- Carries a cord sheave and a spring reel on the side of a bearing housing at the top of an upright.
- Datum: the housing's side face and the axis of its bore.
- Housing: 26 mm register, 1.2 mm deep; four M4 threads on a 24 mm square. The upright's back is 27 mm behind the axis.
- Sheave: turns on the datum axis, outside the plate, on an M5 screw. The cord runs 17.75 mm out from the datum face.
- Reel: axis 62 mm behind the datum axis. Its 64 mm round spring case lies on the inner side, must turn for setting, and is then held by four M3 screws on a 29 mm radius.
- Reel shaft: passes through to a drum outside, in a bearing 19 mm across and 5 mm wide, 3 to 8 mm out from the datum face.
- Cord pull: up to 58 N. It comes up plumb and leaves to the rear.
- 80 a year.

Both axes sit in one plate, so the cord's line depends on one set-up and not on assembly. The plate is 9 mm thick: 3 mm of recess for the case, 5 mm for the bearing and a 1 mm lip, open to 16.5 mm, that holds the bearing's outer ring.

The recess is 64.1 mm, so the case can turn in it and stays centred. The reel sits far enough back for the case to clear the upright by 3 mm. The outline is a 58 mm round at the sheave and a 70 mm round at the reel, joined by tangents, which leaves a 3 mm rim round the recess.

A 25.95 mm spigot, 1.1 mm long, centres the plate in the register, and four sunk M4 screws hold it. The M5 thread for the sheave runs through plate and spigot. The cord turns 90° there, so it loads the screw with 58 × √2 = 82 N, 8.75 mm out from the plate.

I mill it from 6061-T6. Spigot, recess and bearing seat share one set-up.

The model, in CadQuery:

```python
"""Balancer plate."""

import math
import cadquery as cq

clear_of = {3: 3.4, 4: 4.5, 5: 5.5, 6: 6.6}
sink_of = {4: 7.6, 5: 9.5}
lead_in = 0.4
mount_square = 24
mount_holes = [(a * mount_square / 2, b * mount_square / 2) for a in (-1, 1) for b in (-1, 1)]
spigot_d = 25.95
spigot_length = 1.1
spigot_lead = 0.3
nose_d, balancer_thick, balancer_sink = 58, 9, 4.2
reel_y, reel_end_d, reel_recess, reel_play = 62, 70, 3, 0.1
reel_bearing_width = 5
reel_bore = 19.01
reel_lip_d = 16.5
case_d = 64
case_bore = 52


def balancer_outline():
    """Round the sheave's axis, and back to the reel."""
    lean = math.asin((reel_end_d - nose_d) / 2 / reel_y)
    nose_r, end_r = nose_d / 2, reel_end_d / 2
    nose_x, nose_y = nose_r * math.cos(lean), -nose_r * math.sin(lean)
    end_x, end_y = end_r * math.cos(lean), reel_y - end_r * math.sin(lean)
    return (
        cq.Workplane("XY")
        .moveTo(-nose_x, nose_y)
        .threePointArc((0, -nose_r), (nose_x, nose_y))
        .lineTo(end_x, end_y)
        .threePointArc((0, reel_y + end_r), (-end_x, end_y))
        .close()
    )


bottom = cq.Workplane("XY")
top = cq.Workplane("XY", origin=(0, 0, balancer_thick))
reel_top = cq.Workplane("XY", origin=(0, reel_y, balancer_thick))

plate = balancer_outline().extrude(balancer_thick).faces(">Z").edges().chamfer(lead_in)

# Centres the plate in the bore or the register of a pulley housing
plate = (
    plate.copyWorkplane(bottom)
    .circle(spigot_d / 2)
    .extrude(-spigot_length)
    .faces("<Z")
    .edges()
    .chamfer(spigot_lead)
)

plate = (
    plate.copyWorkplane(top)
    .pushPoints(mount_holes)
    .cboreHole(clear_of[4], sink_of[4], balancer_sink)
    .pushPoints([(0, 0)])
    .hole(5)
)

# The spring case turns in this recess to set the spring, and four screws then hold it
plate = (
    plate.copyWorkplane(bottom)
    .pushPoints([(0, reel_y)])
    .circle((case_d + reel_play) / 2)
    .cutBlind(reel_recess)
    .pushPoints([(0, reel_y)])
    .circle(reel_bore / 2)
    .cutBlind(reel_recess + reel_bearing_width)
)
plate = (
    plate.copyWorkplane(reel_top)
    .pushPoints([(0, 0)])
    .hole(reel_lip_d)
    .copyWorkplane(reel_top)
    .polarArray((case_d + case_bore) / 4, 45, 360, 4)
    .hole(clear_of[3])
)

result = plate
```
